- Carries the 18 fixed contacts of a 10 kV tap changer under a transformer's cover, in oil up to 100 °C. 600 a year.
- Datum: the sealing face of a brass neck, z up on its axis. The earthed cover's underside is at z = 4.
- The neck must be held for good, oil-tight, with its sealing face bare. It has a 49 mm flange with flats 45 mm apart (z = 0 to -3), a 26 mm groove (to -6) and a 30 mm end (to -8).
- Contacts: on a 68 mm radius, in three groups of six, 17° apart, groups at 120°. Heads of 12 mm seat upward at z = -60; 6 mm studs rise to -38.
- A rotor turns below the neck: a 28 mm hub from z = -8.5 down, and wider parts reaching 64 mm out below z = -63.
- Torque between contacts and neck: 3 N m.
- 75 kV impulse to earth. No air may stay trapped.

The contacts must hang well below the earthed cover, yet stay true to the rotor's axis. A bell does both. Its wall runs at 30° to the axis from the neck to a flat ring, 160 mm across, that carries the contacts. The stud tips are then 42 mm below the cover, with nearly 70 mm of surface between contact nuts and neck.

The material is BMC, a glass-filled thermoset that insulates and does not soften in hot oil. It is pressed round the brass neck in the mould. It fills the neck's groove, which takes the weight, and grips the flange's flats, which take the 3 N m. The gasket still bears on metal.

The bell's wall is 6 mm, the ring and crown 8 mm, so they cure much alike. The slope leaves the mould easily, and the contact holes taper from 6.4 to 6.2 mm for the same reason.

Three 5 mm vents, drilled near the crown between the contact groups, let air out as the oil rises. Their centres lie at z = -9 on the line of the bell's inner wall, so that they cut into the crown's underside. Vents 4 mm lower would open in the wall alone: their upper edges would lie 2.8 mm below the crown's underside, and a ring of air that deep would stay trapped round the neck's end. At this height they still leave 2.7 mm of BMC to the neck's flange.

The model, in CadQuery:

```python
"""Tap base. z = 0 is the cover's top, 10 above the neck's sealing face. Three vents cut into the crown's underside, to let all the air out of the bell."""

from math import atan2, cos, degrees, radians, sin, tan
import cadquery as cq

COVER_T = 6
SEAL_GAP = 4
TAP_STEP, TAP_POSITIONS = 17, 5  # degrees for each 2.5%
NECK_D = 30
NECK_BOTTOM = -18
NECK_FLANGE_D, NECK_FLANGE_FLATS, NECK_FLANGE_T = 49, 45, 3
DECK_D, DECK_TOP, DECK_T = 160, -62, 8  # ring that carries the fixed contacts
BELL_R, BELL_T, VENT_D, VENT_Z = (24, 54), 6, 5, -19  # its bell, inside at top and bottom
CONTACT_R = 68
CONTACT_HOLE = (6.2, 6.4)
NECK_SHOULDER = -COVER_T - SEAL_GAP
TAP_SECTORS = (-120, 0, 120)
CONTACT_ANGLES = [sector + TAP_STEP * (i - TAP_POSITIONS / 2) for sector in TAP_SECTORS for i in range(TAP_POSITIONS + 1)]


def half_section(points):
    """The (r, z) section of a round piece."""
    corners = [p[:2] for p in points]
    sketch = cq.Sketch().polygon([*corners, corners[0]])
    for r, z, size in (p for p in points if len(p) == 3):
        sketch = sketch.vertices(cq.selectors.NearestToPointSelector((r, z, 0))).fillet(size).reset()
    return sketch


def polar(radius, angle):
    return (radius * cos(radians(angle)), radius * sin(radians(angle)))


def round_piece(points):
    return cq.Workplane("XZ").placeSketch(half_section(points)).revolve(360, (0, 0, 0), (0, 1, 0))


def make_tap_neck():
    """Moulded into the base, which grips its groove and the flats of its flange; the gasket bears on metal."""
    r, flange, under = NECK_D / 2, NECK_FLANGE_D / 2, NECK_SHOULDER - NECK_FLANGE_T
    neck = round_piece([(0, NECK_BOTTOM), (r, NECK_BOTTOM), (r, under - 3), (r - 2, under - 3), (r - 2, under),
                        (flange, under), (flange, NECK_SHOULDER), (0, NECK_SHOULDER)])
    flats = cq.Workplane("XY").box(2 * NECK_FLANGE_D, NECK_FLANGE_FLATS, 2 * NECK_FLANGE_D)
    return neck.intersect(flats)


BELL_INSIDE = [(BELL_R[1], DECK_TOP - DECK_T), (BELL_R[0], NECK_BOTTOM, 3), (0, NECK_BOTTOM)]
BELL_ANGLE = degrees(atan2(BELL_R[1] - BELL_R[0], NECK_BOTTOM - DECK_TOP + DECK_T))


def inside(z):
    return BELL_R[0] + (NECK_BOTTOM - z) * tan(radians(BELL_ANGLE))


def outside(z):
    return inside(z) + BELL_T / cos(radians(BELL_ANGLE))


def tap_base_moulding():
    brow = NECK_SHOULDER - 6
    body = round_piece([(0, NECK_SHOULDER), (outside(brow) - 1, NECK_SHOULDER, 1), (outside(brow), brow), (outside(DECK_TOP), DECK_TOP, 2),
                        (DECK_D / 2 - 0.5, DECK_TOP, 1), (DECK_D / 2, DECK_TOP - DECK_T), *BELL_INSIDE])
    hole = cq.Solid.makeCone(CONTACT_HOLE[0] / 2, CONTACT_HOLE[1] / 2, DECK_T)
    holes = (
        cq.Workplane("XY", origin=(0, 0, DECK_TOP - DECK_T))
        .pushPoints([polar(CONTACT_R, angle) for angle in CONTACT_ANGLES])
        .eachpoint(lambda loc: hole.moved(loc))
    )
    return body.cut(holes)


# square to the wall of the bell
vent_plane = cq.Plane(
    origin=(inside(VENT_Z), 0, VENT_Z),
    xDir=(0, 1, 0),
    normal=(cos(radians(BELL_ANGLE)), 0, sin(radians(BELL_ANGLE))),
)
vent = cq.Workplane(vent_plane).circle(VENT_D / 2).extrude(BELL_T + 1, both=True)

result = tap_base_moulding().cut(make_tap_neck())
for angle in TAP_SECTORS:
    result = result.cut(vent.rotate((0, 0, 0), (0, 0, 1), angle + 60))
```
